Ten loose wires, 4.6 mm across as a bundle, run through the hollow elbow of a robot arm and twist up to 160° each way as it turns. They must be gripped at both ends of the passage, about 175 mm apart, so that the twist stays between the grips and does not rub on an edge. Each end is a smooth 22 mm bore with a 0.5 mm chamfer; one turns with the forearm and the other stands still. The wires are already threaded and their plugs fitted when this part goes on. Two are used in each arm, 1600 a year.

The bush has to go round wires that already have their plugs, hold them without cutting in, and stay in a plain bore. Soft silicone, pressed in a mould, does all three.

A 1 mm slit lets it open over the bundle. Its body is 22.5 mm across for the 22 mm bore. Pushing it in takes 1.6 mm off the circumference, more than the slit, so the slit closes and the wires are squeezed. Their hole is moulded at 4.2 mm, 8 % under the bundle; the closed slit brings it to 3.9 mm, 15 % under.

Two small barbs, 23.2 mm across, grip the smooth wall. A 29 mm lip stops the bush at the bore's end and gives fingers something to pull.

The wire hole is parallel for 5.5 mm, then widens to 8.2 mm toward the inside of the passage. There the wires begin to twist, and they lean on a slope instead of a corner.

The part in CadQuery (millimetres):

```python
"""Elbow cable bush."""

import cadquery as cq

LEAD_IN = 0.5
TUBE_BORE = 22
BUSH_L, BUSH_LIP, BUSH_RIM, BUSH_SLIT, BUSH_TIGHT, BUSH_BARB, BUSH_GRIP = 10, 1.5, 3.5, 1, 0.25, 0.6, 0.92
BUS_D = 4.6
BORE_ROUND = 1

tube, lip, bore = TUBE_BORE / 2, TUBE_BORE / 2 + BUSH_RIM, BUSH_GRIP * BUS_D / 2
r, barb = tube + BUSH_TIGHT, tube + BUSH_BARB

part = (
    cq.Workplane("XZ")
    .moveTo(bore + BORE_ROUND, -BUSH_LIP)
    .lineTo(lip, -BUSH_LIP)
    .lineTo(lip, 0)
    .lineTo(r, 0)
    .lineTo(r, 2)
    .lineTo(barb, 2.5)
    .lineTo(r, 5.5)
    .lineTo(barb, 6)
    .lineTo(tube - LEAD_IN, BUSH_L)
    .lineTo(bore + 2, BUSH_L)
    .lineTo(bore, BUSH_L / 2)
    .lineTo(bore, BORE_ROUND - BUSH_LIP)
    .tangentArcPoint((bore + BORE_ROUND, -BUSH_LIP), relative=False)
    .close()
    .revolve(360, (0, 0, 0), (0, 1, 0))
)
slit = cq.Workplane("XY").box(lip + 1, BUSH_SLIT, 3 * BUSH_L, centered=(False, True, True))

result = part.cut(slit)
```
